Our servo needs its brand and model name on the case's long side, readable after years of handling with greasy fingers. The flat there is 18.9 mm long and 7.8 mm high between two joints; below the lower joint a cover continues, flat for another 4.6 mm and set back by about 0.03 mm. The label should cross that lower joint, so that an opened case shows, but not the upper one. The case is 8.47 mm thick at most and has to slide through a 9.1 mm wide panel cut-out with the label on. 200,000 a year.

Thickness comes first: case and cut-out leave 0.63 mm in all, and the servo also needs play. A self-adhesive film 0.1 mm thick uses little of it. PET stands grease and rubbing better than paper, and is flexible enough to follow the 0.03 mm step at the joint. The print lies under a clear top layer, counted in the 0.1 mm, as bare ink would wear off.

The label is 8.2 mm high. With its top edge 2 mm below the upper joint, it covers the other 5.8 mm of the face and laps 2.4 mm over the lower joint. Applied 0.5 mm too high or too low, it still clears the upper joint and has at least 1.9 mm on the cover; the film needs up to about 1 mm of that to come down the step, and sticks beyond it. So the cover cannot come off without lifting that edge. Plain PET would not tear and could be pressed down again, so the film is a tamper-evident grade, which leaves a pattern behind when lifted. Its length of 13.6 mm leaves more than 2 mm of flat at each end, so a label applied slightly off centre still stays clear of the rounded corners.

The outline is a plain rectangle with 1 mm corner radii, as sharp corners lift first. A steel-rule die cuts it from printed strip. Corners of 0.2 mm would be too tight for that: steel rule 0.7 mm thick does not bend to such a radius, and they would lift almost like sharp ones.

CAD program (CadQuery, mm):

```python
"""Label."""

import cadquery as cq

LABEL_L, LABEL_H, LABEL_T, LABEL_R = 13.6, 8.2, 0.1, 1.0  # steel rule bends to this radius

result = (
    cq.Workplane("XY")
    .box(LABEL_L, LABEL_H, LABEL_T, centered=(True, True, False))
    .edges("|Z")
    .fillet(LABEL_R)
)
```
